A round thruster, 48 mm in diameter, is strapped into this seat on the side of an underwater vehicle, and must neither roll nor skew. With the thruster's axis as datum (x along it), a 40 mm wide support arm offers a flat face at y = -27, with M4 screws at x = ±13, z = -13.5; their button heads are 7.6 mm across and 2.2 mm high. Two worm-drive bands, 12.7 mm wide, go round thruster and seat together at x = ±28. The hull lies beyond z = -78. A 100 N knock can act on the thruster in any direction across its axis. The seat stays in sea water, and the shop makes 50 a year.

Two flat faces at right angles locate a cylinder along two lines, whatever its exact diameter, and the bands pull it into the corner. That suits 3 mm 316 sheet, laser-cut and bent.

Both faces lie 24 mm from the axis. They run 82 mm along the thruster, so each band, whose outer edge is at 34 mm, bears fully on the sheet. Only the middle 40 mm of the floor continues past the bands and ends in a lip bent up 45°.

The screws sit 13.5 mm below the axis because the round body has drawn back there: 24 - √(24² - 13.5²) = 4.2 mm of room at the screw's middle, for a domed head 2.2 mm high. Nearer the axis the heads would touch the thruster. At worst the knock bends the back by 100 x √(25.5² + 13.5²) = 2,900 N·mm. Counting only the arm's width less the screw holes, that is about 60 MPa.

CAD program (FreeCAD, mm):

```python
"""Thruster cradle."""

import math
import FreeCAD as App
import Part
from FreeCAD import Vector

CLEAR = {2: 2.2, 2.5: 2.9, 3: 3.4, 4: 4.5, 5: 5.5, 6: 6.6}
RAIL_PITCH = 26
RAIL_HOLES = (-RAIL_PITCH / 2, RAIL_PITCH / 2)
BRACKET_T, BRACKET_R = 3, 3  # sheet and its inside bend radius
SADDLE_W = 40
THRUSTER_OUT = 78.5
ARM_SCREW = 65
CRADLE_L, CRADLE_TOE, CRADLE_WING, CRADLE_KNEE, CRADLE_LIP, CRADLE_LIP_ANGLE = 82, 5, 10, 16, 11, 45
BODY_D = 48


def sin(degrees):
    return math.sin(math.radians(degrees))


def cos(degrees):
    return math.cos(math.radians(degrees))


def left(direction):
    """The normal to the left of a direction in the YZ plane."""
    return Vector(1, 0, 0).cross(direction)


def sheet_side(corners, radius, offset):
    """One side of a bent sheet, offset to the left of its centre line; all bends turn left."""
    edges = []
    start = corners[0] + left((corners[1] - corners[0]).normalize()) * offset
    for before, corner, after in zip(corners, corners[1:], corners[2:]):
        a = (corner - before).normalize()
        b = (after - corner).normalize()
        setback = radius * math.tan(a.getAngle(b) / 2)
        centre = corner - a * setback + left(a) * radius
        bend_start = corner - a * setback + left(a) * offset
        bend_middle = centre + (corner - centre).normalize() * (radius - offset)
        bend_end = corner + b * setback + left(b) * offset
        edges.append(Part.LineSegment(start, bend_start).toShape())
        edges.append(Part.Arc(bend_start, bend_middle, bend_end).toShape())
        start = bend_end
    end = corners[-1] + left((corners[-1] - corners[-2]).normalize()) * offset
    edges.append(Part.LineSegment(start, end).toShape())
    return edges


def bent_section(centre_line, thickness, radius):
    """The section of a bent sheet, from the corners of its centre line and the inside radius."""
    corners = [Vector(0, y, z) for y, z in centre_line]
    outside = sheet_side(corners, radius + thickness / 2, -thickness / 2)
    inside = sheet_side(corners, radius + thickness / 2, thickness / 2)
    end = Part.makeLine(outside[-1].Vertexes[-1].Point, inside[-1].Vertexes[-1].Point)
    start = Part.makeLine(inside[0].Vertexes[0].Point, outside[0].Vertexes[0].Point)
    return Part.Face(Part.Wire(outside + [end] + inside[::-1] + [start]))


def extrude_both(section, amount):
    """Extrude a section in the YZ plane by the amount each way along X."""
    return section.translated(Vector(-amount, 0, 0)).extrude(Vector(2 * amount, 0, 0))


_floor = BODY_D / 2 + BRACKET_T / 2
CRADLE_LINE = [(-_floor, CRADLE_TOE), (-_floor, -_floor), (CRADLE_KNEE, -_floor), (CRADLE_KNEE + CRADLE_LIP * cos(CRADLE_LIP_ANGLE), -_floor + CRADLE_LIP * sin(CRADLE_LIP_ANGLE))]

saddle = extrude_both(bent_section(CRADLE_LINE, BRACKET_T, BRACKET_R), SADDLE_W / 2)
wings = extrude_both(bent_section(CRADLE_LINE[:2] + [(CRADLE_WING, -_floor)], BRACKET_T, BRACKET_R), CRADLE_L / 2)
cradle = saddle.fuse(wings).removeSplitter()
for x in RAIL_HOLES:
    cradle = cradle.cut(Part.makeCylinder(CLEAR[4] / 2, 2 * BRACKET_T, Vector(x, -_floor - BRACKET_T, ARM_SCREW - THRUSTER_OUT), Vector(0, 1, 0)))

result = cradle
Part.show(result)
```
